A thin ABS body cover must be fixed to a robot's deck at its right rear corner, and come off again for service. Design the block that joins them.

Datum: the deck's top, at a 5.5 mm hole through its 6 mm thickness. A screw comes up through it from below. The cover's inside slants past behind the hole. Distances backward from the hole's axis:

| | at the deck | 34 mm up |
|---|---|---|
| 15 mm toward the middle | 27 | 33 |
| at the hole | 19 | 26 |
| 15 mm outward | 11 | 20 |

The cover half weighs under 1.5 kg and has three fixings; allow 30 N here in any direction. No screw may show outside. Ten a year, indoors.

The cover's inside is twisted as well as slanted, and only ten lugs are needed a year. A print can follow that surface exactly, where a milled block would need shaping on several axes. I choose ABS, so that it bonds to the cover with the same cement and no screw shows outside.

The foot is 30 mm wide and 14 mm high, and starts 9 mm ahead of the hole. Behind, a pad rises to 34 mm and is trimmed to the cover's inside. It reaches at most 25 mm back, so it touches over a width of about 27 mm at the deck and 12 mm at the top. That is some 700 mm² of bond, and 30 N makes only 0.04 MPa.

A thread in plain ABS would wear out with repeated service. A hole 10 mm deep in the foot therefore takes an M5 insert, melted in. It is 6.4 mm wide, because a 6 mm hole would be 0.4 mm too narrow for common M5 inserts. The lug prints standing on its foot.

CAD program (FreeCAD, mm):

```python
"""Right back lug, drawn where it sits in the robot: x runs backward, y to the right and z up from the floor.

The hole's axis is at x = 191, y = 122, and the deck's top at z = 237. The skirt is the cover.
"""

import FreeCAD as App
import Part
from FreeCAD import Vector

PLATE = 6
WALL = 3
HEM = [(-250, 0, 150), (-238, 152, 150), (-126, 226, 150), (36, 220, 150), (62, 214, 150), (142, 194, 150), (218, 90, 150), (224, 0, 150)]
SHOULDER = [(-259, 0, 335), (-246, 157, 333), (-128, 232, 339), (38, 220, 346), (70, 212, 384), (241, 180, 385), (248, 90, 385), (254, 0, 385)]
SKIRT_BLENDS = (16, 22, 12, 12, 14, 16)  # how far each upright corner is rounded
CREASE_BLENDS = (0.04, 0.1, 0.22, 0.1)  # share of each facet that the shoulder's and the neck's rounding takes
BACK_LUG = (191, 122)
DECK_Z = 231
DECK_TOP = DECK_Z + PLATE


def pad(x0, x1, y0, y1, z0, z1):
    return Part.makeBox(x1 - x0, y1 - y0, z1 - z0, Vector(x0, y0, z0))


def blended(ring, reaches):
    """A ring's corners, each with the points where its rounding begins and ends."""
    ring = [Vector(*p) for p in ring]
    points = [ring[0]]
    for before, p, after, reach in zip(ring, ring[1:], ring[2:], reaches):
        points += [p + (before - p).normalize() * reach, p, p + (after - p).normalize() * reach]
    return points + [ring[-1]]


def skirt_net():
    """The skirt's facets, from the hem up to where the shoulder's rounding begins."""
    hem, shoulder = blended(HEM, SKIRT_BLENDS), blended(SHOULDER, SKIRT_BLENDS)
    return [hem, [p + (q - p) * CREASE_BLENDS[0] for p, q in zip(shoulder, hem)]]


def inset(net, depth):
    """The net moved inward along its normals."""
    def moved(i, j):
        along = [(net[i][k + 1] - net[i][k]).normalize() for k in (j - 1, j) if 0 <= k < len(net[0]) - 1]
        upward = [(net[k + 1][j] - net[k][j]).normalize() for k in (i - 1, i) if 0 <= k < len(net) - 1]
        normals = [u.cross(v).normalize() for u in along for v in upward]
        mean = sum(normals, Vector()) * (1.0 / len(normals))
        return net[i][j] + mean * (depth / mean.Length ** 2)
    return [[moved(i, j) for j in range(len(net[0]))] for i in range(len(net))]


def on_to(p, q, k, value):
    """The point on the line through p and q whose coordinate k is value."""
    return p + (q - p) * ((value - p[k]) / (q[k] - p[k]))


def skirt_room(past=16):
    """The room inside the skirt's right back facet."""
    hem, top = inset(skirt_net(), WALL)
    floor = on_to(hem[0], hem[1], 1, -past).z
    # the facet runs between the roundings of the last two upright corners
    low = [on_to(hem[j], top[j], 2, floor) for j in (15, 16)]
    high = [top[j] for j in (15, 16)]
    facet = Part.makeRuledSurface(Part.makeLine(*low), Part.makeLine(*high))
    return facet.extrude(Vector(-100, 0, 0))


def skirt_lug(spot, pad_from, pad_to):
    """A block on the deck with a tall pad, trimmed to the skirt's inside."""
    x, y = spot
    block = pad(x - 9, x + pad_to, y - 15, y + 15, DECK_TOP, DECK_TOP + 14)
    corners = [e for e in block.Edges
               if abs(e.CenterOfMass.x - (x - 9)) < 0.01 and abs(e.CenterOfMass.z - (DECK_TOP + 7)) < 0.01]
    block = block.makeFillet(2, corners)
    tall = pad(x + pad_from, x + pad_to, y - 15, y + 15, DECK_TOP, DECK_TOP + 34)
    lug = block.fuse(tall).removeSplitter()
    lug = lug.common(skirt_room())
    return lug.cut(Part.makeCylinder(6.4 / 2, 10, Vector(x, y, DECK_TOP)))  # for a melted-in M5 insert


result = skirt_lug(BACK_LUG, 7, 25)
Part.show(result)
```
